A rotary drive has to turn a little more than 180 degrees each way from its middle and then stop hard, before a cable inside it is strained. A fixed stop alone would allow less than one turn in all, so a loose piece between hub and case must add the missing angle. The hub has a 48 mm drum with 6.4 mm of axial room, and two 5 mm pegs parallel to its axis, on a radius of 46 mm and 20 degrees either side of its zero. The case, bored 111 mm, has one 5 mm peg that points inward to a radius of 50.5 mm, opposite that zero. The motor can stall against the stop with 78 N m. It runs dry in vacuum; two are needed a year.

The piece is a ring that floats on the drum with 0.3 mm of play, with one finger 10 mm wide. Between the hub's pegs it swings 21 degrees. The hub therefore turns 181.6 degrees either way before peg, finger and case peg are in line.

The finger reaches to 54 mm, which overlaps the case's peg by 3.5 mm and clears the bore by about 1. Its tip flares by 9 degrees a side, so that the flank lies along the peg and doesn't touch at a corner. At 52 mm, 78 N m is 1.5 kN. Bending where the hub's peg supports the finger is 1,500 x 6.2 / 100 = 93 MPa, well inside 6061-T6. The hard peg will still press a faint line into the flank at a full stall, which I accept for a stop that is seldom met.

It is laser-cut from 6 mm plate, hard anodised and given a dry film.

CAD program (build123d, mm):

```python
"""Stop finger. Its tip flares, so that each flank lies flat along the case's peg."""

import math
from build123d import *

DRUM_D = 48
FINGER_T = 6
FINGER_W = 10
FINGER_RING_D = 70
FINGER_REACH = 54
FINGER_FLARE = 9
FINGER_PLAY = 0.3
STOP_PEG_D = 5


def flat(points, plane=Plane.XY):
    """A sketch of that polygon."""
    area = sum(a[0] * b[1] - a[1] * b[0] for a, b in zip(points, [*points[1:], points[0]]))
    with BuildSketch(plane) as sketch:
        Polygon(*(points if area > 0 else points[::-1]), align=None)
    return sketch.sketch


slope, inset = math.tan(math.radians(FINGER_FLARE)), STOP_PEG_D / 2 / math.cos(math.radians(FINGER_FLARE))
flank = [(0, FINGER_W / 2), ((FINGER_W / 2 + inset) / slope, FINGER_W / 2), (FINGER_REACH, FINGER_REACH * slope - inset)]
with BuildPart() as finger:
    with BuildSketch():
        Circle(FINGER_RING_D / 2)
        add(flat(flank + [(x, -y) for x, y in flank[::-1]]))
        Circle((DRUM_D + FINGER_PLAY) / 2, mode=Mode.SUBTRACT)
    extrude(amount=FINGER_T)

result = finger.part
```
